A compressed-air service unit must not stick out of a machine's front wall, yet people have to reach it. It needs a pocket behind the wall.

Seen from the front, from the pocket's middle:
- The wall is 2 mm sheet with an opening 368 x 434. The pocket joins its rear side.
- Air unit, 1.1 kg: two M6 screws from behind, 14.5 left and 45.5 right, 71 up. It stands 90 out from its mounting face and reaches 105 above the screws' height and 169 below. With its couplings it spans 141 left to 122 right.
- An 11 mm hose leaves downward, 150 right, through a grommet for a 22 mm hole.
- Hoses are plugged in by hand.
- Indoor, dusty; 120 a year.

The unit stands out 90, so a pan 100 deep, with the wall's 2 mm in front, keeps its gauge 10 mm behind the wall's face.

The pan is folded from 2 mm DC01 and measures 374 × 440 outside. Its inside is 370 × 436, which puts the walls 1 mm outside the opening's edges. The rim then butts on the wall's rear and can be welded there, out of sight. With the inlet coupling straight on the unit, only about 44 mm stays free between its end and the pan's side, and that is too little to plug a hose in: a plug with its tail is about 50 long, and the hose behind it needs as much again to bend, so some 56 mm are missing. So the air unit's designer is asked for a G1/2 elbow between inlet and coupling, male to female and about 30 from its corner to each end, which turns the coupling downward. It goes on before the unit is fitted, because the pan's back leaves no room to screw it round. About 160 mm then stays free under the coupling, where plug and hose need about 100, and the pan needs no more width. The elbow belongs to the unit, so the model holds only the pan.

Two 6.6 holes in the back take the unit's screws. The hose leaves through a 22.3 hole in the pan's floor, 55 in front of its back, so it drops behind the wall and not in front of it.

Folding needs no deep-drawing tool, which 120 a year would not repay. The pan is coated together with the wall after welding.

The model, in CadQuery:

```python
"""Air recess."""

import cadquery as cq

CLEAR = {3: 3.4, 4: 4.5, 5: 5.5, 6: 6.6, 8: 9, 10: 11, 12: 13.5, 16: 17.5}  # ISO 273 medium
WIDTH = 2330
POST = 60
PANEL_T = 2
BAY = 700  # width of the control cabinet that stands beside this wall
AIR_RECESS, AIR_RECESS_Z, AIR_RECESS_DEPTH = (368, 434), 457, 100
AIR_UNIT_X, AIR_UNIT_Z, AIR_BOWLS = -712, 528, 60
BUTTON_HOLE = 22.3  # IEC 60947-5-1
INNER_W = WIDTH - 2 * POST
FRONT_PANEL_X = (INNER_W + BAY) / 4


def folded(plane, across, depth, t, length):
    """A channel of sheet of thickness t, extruded both ways from the plane. Its inside radius is t."""
    a = across / 2
    return (
        cq.Workplane(plane)
        .moveTo(-a, depth)
        .lineTo(-a, 2 * t)
        .tangentArcPoint((2 * t, -2 * t))
        .lineTo(a - 2 * t, 0)
        .tangentArcPoint((2 * t, 2 * t))
        .lineTo(a, depth)
        .lineTo(a - t, depth)
        .lineTo(a - t, 2 * t)
        .tangentArcPoint((-t, -t))
        .lineTo(-a + 2 * t, t)
        .tangentArcPoint((-t, t))
        .lineTo(-a + t, depth)
        .close()
        .extrude(length / 2, both=True)
    )


def tray(width, height, depth, t):
    """An upright panel whose face lies on y = 0, with four flanges folded toward +y."""
    sides = folded(cq.Plane.XY(), width, depth, t, height - 4 * t)
    ends = folded(cq.Plane((0, 0, 0), (0, 0, 1), (-1, 0, 0)), height, depth, t, width - 4 * t)
    return sides.union(ends)


AIR_OUTLET = (150, 55)  # where the hose leaves the recess's floor, from its middle and its back


def air_unit_spots():
    """In the recess's own frame, which looks backward."""
    return [(-(AIR_UNIT_X + FRONT_PANEL_X) + k * AIR_BOWLS / 2, AIR_UNIT_Z - AIR_RECESS_Z) for k in (-1, 1)]


width, height = (size + 2 * PANEL_T + 2 for size in AIR_RECESS)
unit_holes = cq.Workplane("XZ").pushPoints(air_unit_spots()).circle(CLEAR[6] / 2).extrude(-PANEL_T)
outlet = (
    cq.Workplane("XY", origin=(-AIR_OUTLET[0], AIR_OUTLET[1], -height / 2))
    .circle(BUTTON_HOLE / 2)
    .extrude(PANEL_T)
)

result = tray(width, height, AIR_RECESS_DEPTH, PANEL_T).cut(unit_holes).cut(outlet)
```
